A drone lands on a soft rectangular frame, and this is one of its long sides. Measure from the middle of its length and from the floor.

The drone's legs end in a horizontal tube of 12 mm diameter, 240 mm long, 42 mm above the floor. At x = ±85 the tube passes through leg ends 20 mm in diameter and 8 mm thick, which come from above. The wall must hold on to the tube in flight, yet come off by hand when worn.

At x = ±137.5 it meets cross walls 50 mm thick and 85 mm high. Loose tenons of 20 x 34 mm, centred 42.5 mm up, join them.

Standing load is 27 N. A landing at 1 m/s brings 1.4 J into each side, on gravel or stubble. Four hundred a year.

The wall is a cushion that wears out, so it should be light, soft and cheap. It is sawn from foam plank to 325 x 85 x 50 mm, matching the cross walls, and then milled.

A groove from above takes the tube and leaves 36 mm of foam under it as the cushion. Standing, the tube presses with 27 N / (240 x 12 mm) = 9 kPa.

The groove is 10 mm wide but opens to 12 mm over its lowest 9 mm. The wall is pushed up from below, and its lips close over the tube. They hold it in flight and give way when it is peeled off. At x = ±85, pockets 14 mm wide make room for the leg ends.

The mortises go right through, so a tenon can be pushed in from outside. Their corners have the cutter's 3 mm radius. Each end of the wall also has a shallow round notch, 3 mm deep.

CAD program (FreeCAD, mm):

```python
"""Foam side wall. Lies flat: x along the aircraft, y the height over the floor."""

import FreeCAD as App
import Part
from FreeCAD import Vector

RIM_SCREW_R = 85
HOOP_T = 8
SKID_D = 12
SKID_L = 240
SKID_Z = 42
EYE_D = 20
FOAM_L, FOAM_H, FOAM_T = 325, 85, 50
TENON_W = 20
TENON_H = 34
MORTISE_R = 3  # left by the cutter
CROSS_X = (FOAM_L - FOAM_T) / 2
FOAM_NOTCH_Z, FOAM_NOTCH_R, FOAM_NOTCH_DEPTH = 50, 8, 3
SKID_GROOVE, EYE_POCKET = (SKID_L + SKID_D, SKID_D - 2), (HOOP_T + 6, EYE_D + 2)
SKID_SEAT, SKID_SEAT_H = (SKID_GROOVE[0] + 2, SKID_D), 9  # undercut at the groove's floor, whose lips snap over the skid


def slot(length, width, y, height):
    """Slot along x with round ends, from y upwards."""
    r = width / 2
    x = length / 2 - r
    a, b = Vector(-x, y, -r), Vector(x, y, -r)
    c, d = Vector(x, y, r), Vector(-x, y, r)
    outline = Part.Wire([
        Part.LineSegment(a, b).toShape(),
        Part.Arc(b, Vector(x + r, y, 0), c).toShape(),
        Part.LineSegment(c, d).toShape(),
        Part.Arc(d, Vector(-x - r, y, 0), a).toShape(),
    ])
    return Part.Face(outline).extrude(Vector(0, height, 0))


wall = Part.makeBox(FOAM_L, FOAM_H, FOAM_T, Vector(-FOAM_L / 2, 0, -FOAM_T / 2))

for side in (-1, 1):
    mortise = Part.makeBox(
        TENON_W, TENON_H, FOAM_T,
        Vector(side * CROSS_X - TENON_W / 2, (FOAM_H - TENON_H) / 2, -FOAM_T / 2),
    )
    mortise = mortise.makeFillet(MORTISE_R, [e for e in mortise.Edges if e.BoundBox.ZLength > 1])
    wall = wall.cut(mortise)

    notch_x = side * (FOAM_L / 2 + FOAM_NOTCH_R - FOAM_NOTCH_DEPTH)
    wall = wall.cut(Part.makeCylinder(FOAM_NOTCH_R, FOAM_T, Vector(notch_x, FOAM_NOTCH_Z, -FOAM_T / 2)))

wall = wall.cut(slot(*SKID_GROOVE, SKID_Z - SKID_D / 2, FOAM_H))
wall = wall.cut(slot(*SKID_SEAT, SKID_Z - SKID_D / 2, SKID_SEAT_H))

for side in (-1, 1):
    pocket = Part.makeBox(
        EYE_POCKET[0], FOAM_H, EYE_POCKET[1],
        Vector(side * RIM_SCREW_R - EYE_POCKET[0] / 2, SKID_Z - EYE_D / 2, -EYE_POCKET[1] / 2),
    )
    pocket = pocket.makeFillet(SKID_GROOVE[1] / 2, [e for e in pocket.Edges if e.BoundBox.YLength > 1])
    wall = wall.cut(pocket)

result = wall.removeSplitter()
Part.show(result)
```
